The drive lever that closes a circuit breaker's contacts swings by 24.4° on a fixed bar between two steel side plates. That bar also has to keep the plates apart. They are 3.04 mm thick, with 7.9 mm bores and inner faces 63.92 mm apart.

From the middle outward, the bar meets these parts:

- the heels of two toggle links, 3.5 to 6.5 mm on each side, which strike it at every opening
- the drive lever's two plates, 7 to 10 mm on each side, bored 9.5 mm
- on the right an interlock lever, bored 9.6 mm, from 10.1 to 31.9 mm
- on the left a loose spacer tube, bored 9.7 mm

Allow for the closing spring's full 964 N on the drive lever's eyes. The bar is greased, works indoors and must stay in place without tools being needed behind the plates. We build 10,000 breakers a year.

Shoulders do the spacing. The middle of the bar is 9.45 mm thick and 63.92 mm long, and both ends are turned down to 7.85 mm for the plates' bores. Outside each plate a groove with a 6 mm root takes a spring clip, which is pushed on from the side. Overall the bar is 75 mm long.

Each eye of the drive lever loads it with 482 N, 25 mm from the nearer plate. That gives 482 × 25 = 12 N·m, and on the 9.45 mm section 12,000 / 83 = 145 MPa. Quenched and tempered 42CrMo4 carries this with a wide reserve, which I want for the toggle's blows. Its hardness, about 45 HRC, also resists wear under the lever's eyes.

The ends are turned first. After hardening, the middle is ground centreless, which leaves the lever 0.05 mm of play. Chamfers of 0.5 mm lead the ends into their plates.

CAD program (build123d, mm):

```python
"""Pivot bar. Shouldered bar that spaces the plates and carries the drive lever."""

from build123d import *

def about(middle, width):
    return middle - width / 2, middle + width / 2


def sided(side, span):
    return side * span[0], side * span[1]


SIDES = (-1, 1)
SHEET = 3.04
END_PLAY = 0.05
PITCH = 70
PLATE_OUT = PITCH / 2
PLATE_IN = PLATE_OUT - SHEET
PIVOT_D, ROD_D, ROD_END, GROUND_PLAY = 9.5, 7.9, PLATE_OUT + 2.5, 0.05  # bores for rods that are ground from 3/8 and 5/16 inch bar
CLIP_X = PLATE_OUT + END_PLAY
ROD_GROOVE = (6, 0.8)
LEAD_IN = 0.5


def barrel(d, zs, mode=Mode.ADD):
    """A length of one diameter on the z axis."""
    with Locations((0, 0, sum(zs) / 2)):
        Cylinder(d / 2, abs(zs[1] - zs[0]), mode=mode)


def groove(d, root, zs):
    with BuildSketch(mode=Mode.PRIVATE) as ring:
        Circle(d / 2 + 1)
        Circle(root / 2, mode=Mode.SUBTRACT)
    extrude(Plane.XY.offset(min(zs)) * ring.sketch, abs(zs[1] - zs[0]), mode=Mode.SUBTRACT)


def end_edges(part):
    ends = part.edges().group_by(Axis.Z)
    return ends[0] + ends[-1]


def clip_grooves():
    for side in SIDES:
        groove(ROD_D, ROD_GROOVE[0], sided(side, (CLIP_X, CLIP_X + ROD_GROOVE[1])))


with BuildPart() as bar:
    barrel(ROD_D - GROUND_PLAY, about(0, 2 * ROD_END))
    chamfer(end_edges(bar), LEAD_IN)
    barrel(PIVOT_D - GROUND_PLAY, about(0, 2 * PLATE_IN))
    clip_grooves()

result = bar.part
```
